In our computer the two disk drives swing up off the cards on a hinged carrier; please design it, 150 a year. Datum: case centre, x lengthwise, y across, heights from the case's rims.

- Rims: ledges from y = ±70 to ±84. Locking threads M3 at x ±120, y -75.5.
- Arms bolt to end faces at x ±191.6: M3 at y -10 and 52, 6 mm below the rims. Pivot line: y 75.5, 8 mm up.
- Drive trays stand on top, centred at x -100 and 127.5. M3 feet at ±27, ±60 from each centre.
- Cables drop through between x -9 and 41, y -40 and 44. A ribbon clamp has 3 mm pegs at x 71.6, y 30.5 and 37.5. A power lead is tied at x 20, y 59.
- Lid skirt: inner face at y -83.

Drives and trays weigh 1.05 kg. Open, the arms alone carry everything.

Shut, the rims support this carrier along both sides. Open, it hangs between arms 383 mm apart, so its long edges must be stiff. It is 1.2 mm galvanised sheet, laser cut and folded, and needs no paint.

The near edge turns up 14 mm and the hinge edge 10 mm. With its own 0.55 kg the load is about 16 N, and those two lips alone would hold the sag under 0.2 mm. The near lip stays 1 mm off the lid's skirt.

The ends turn down 14 mm, which puts the arm screws below the rims and leaves the top free for the trays. Tray feet and arms get clinch nuts in 4.2 mm holes, because the sheet is too thin to tap.

A 62 x 100 mm window with 5 mm corners passes the cables. Two 3.2 mm holes take the ribbon clamp, and two small slots take the lead's tie. There is also a 70 x 50 mm window under each drive.

The model, in build123d:

```python
"""Drive frame. Long edges turned up, ends turned down for the hinge arms."""

from build123d import *

LENGTH = 400
WIDTH = 168
T, R = 1, 1  # the case's sheet (this part's is FRAME_T), inside radius of every bend
BEND = R + T
SIDE_Y = WIDTH / 2
END_X = LENGTH / 2 - T  # where the end panels lie on the body
RIM_Z, RIM_L = 144, 368
FLANGE_W = 14
EAR_W = 11
M3_LOOSE = 3.6
M3_CLINCH = 4.2
CAGE_X = -187
BRACKET_T = 0.8
CARD_X = CAGE_X + 2 * BRACKET_T
MODULE_AT = (-250, 69)
HINGE_Y = SIDE_Y - FLANGE_W + EAR_W / 2
HINGE_T = 3
HINGE_PLAY = 0.4
POST_X = END_X - T - HINGE_T
ARM_Z = 138
ARM_SCREWS = (-10, 52)
FRAME_T, FRAME_LIP, FRAME_ENDS, UPSTAND = 1.2, 14, (-68, 60), (320, 10)
FRAME_X = POST_X - HINGE_PLAY - HINGE_T
FRAME_LOCKS = [(x, -HINGE_Y) for x in (-120, 120)]
DISKETTE_SCREWS = (90, 5, 25)
DISK_X = -100
BEZEL_X = 197.5
DISKETTE_X = BEZEL_X - DISKETTE_SCREWS[2] - DISKETTE_SCREWS[0] / 2
DRIVE_WINDOW, CABLE_WINDOW, CABLE_X, WINDOW_R = (70, 50), (62, 100), 16, 5
TRAY_FEET = [(x, y) for x in (-27, 27) for y in (-60, 60)]
BOX_W = 9
DISK_WAYS = 40
DISKETTE_WAYS = 34
DRIVE_HEADERS = {DISK_WAYS: (-7, 43.5, BOX_W / 2), DISKETTE_WAYS: (-7, 39, 1.5 * BOX_W)}  # where the drives' ribbons plug in on the processor module under this frame; the ribbon clamp's x follows from it
FRAME_TIE, TIE_SLOT, TIE_WEB = (20, 59), (5, 2), 5  # two slots in the drive frame
CLAMP_HOLE = 3.2
CLAMP_PEGS = (-3.5, 3.5)
CLAMP_Y = 34
X, Y, Z = Vector(1, 0, 0), Vector(0, 1, 0), Vector(0, 0, 1)
CUT = Mode.SUBTRACT
SIDES = (-1, 1)


def area(u0, u1, v0, v1, mode=Mode.ADD):
    """A rectangle between limits, in the open sketch."""
    with Locations(((u0 + u1) / 2, (v0 + v1) / 2)):
        Rectangle(abs(u1 - u0), abs(v1 - v0), mode=mode)


def rounds(d, places, mode=CUT):
    """Circles in the open sketch."""
    with Locations(*places):
        Circle(d / 2, mode=mode)


def flange(corner, toward, rise, length, height, t=T):
    """A square bend and its leg. The sheet runs toward the outer corner and turns to rise."""
    with BuildPart() as leg:
        with BuildSketch(Plane(corner, toward, toward.cross(rise))):
            with Locations((-R - t, R + t)):
                Circle(R + t)
                Circle(R, mode=CUT)
                Rectangle(R + t, R + t, align=(Align.MIN, Align.MAX), mode=Mode.INTERSECT)
            area(-t, 0, R + t, height)
        extrude(amount=length / 2, both=True)
    return leg.part


MODULE_X = CARD_X - MODULE_AT[0]
RIBBON_X = MODULE_X - DRIVE_HEADERS[DISK_WAYS][0]

bend, near = R + FRAME_T, BEND - SIDE_Y
with BuildPart() as frame:
    with BuildSketch():
        area(bend - FRAME_X, FRAME_X - bend, near + bend, HINGE_Y - bend)
        with Locations((DISK_X, 0), (DISKETTE_X, 0)):
            RectangleRounded(*DRIVE_WINDOW, WINDOW_R, mode=CUT)
        with Locations((CABLE_X, 0)):
            RectangleRounded(*CABLE_WINDOW, WINDOW_R, mode=CUT)
        rounds(M3_CLINCH, [(x + u, v) for x in (DISK_X, DISKETTE_X) for u, v in TRAY_FEET])
        rounds(M3_LOOSE, FRAME_LOCKS)
        rounds(CLAMP_HOLE, [(RIBBON_X, CLAMP_Y + v) for v in CLAMP_PEGS])
        with Locations(FRAME_TIE), GridLocations(TIE_WEB + TIE_SLOT[1], 0, 2, 1):
            SlotOverall(*TIE_SLOT, rotation=90, mode=CUT)
    extrude(amount=FRAME_T)
    add(flange((0, near, 0), -Y, Z, RIM_L, FRAME_LIP, FRAME_T))
    add(flange((0, HINGE_Y, 0), Y, Z, *UPSTAND, FRAME_T))
    for s in SIDES:
        add(flange((s * FRAME_X, sum(FRAME_ENDS) / 2, FRAME_T), s * X, -Z, FRAME_ENDS[1] - FRAME_ENDS[0], FRAME_LIP, FRAME_T))
    with BuildSketch(Plane.YZ):
        rounds(M3_CLINCH, [(y, ARM_Z - RIM_Z) for y in ARM_SCREWS], Mode.ADD)
    extrude(amount=FRAME_X, both=True, mode=CUT)

result = frame.part
```
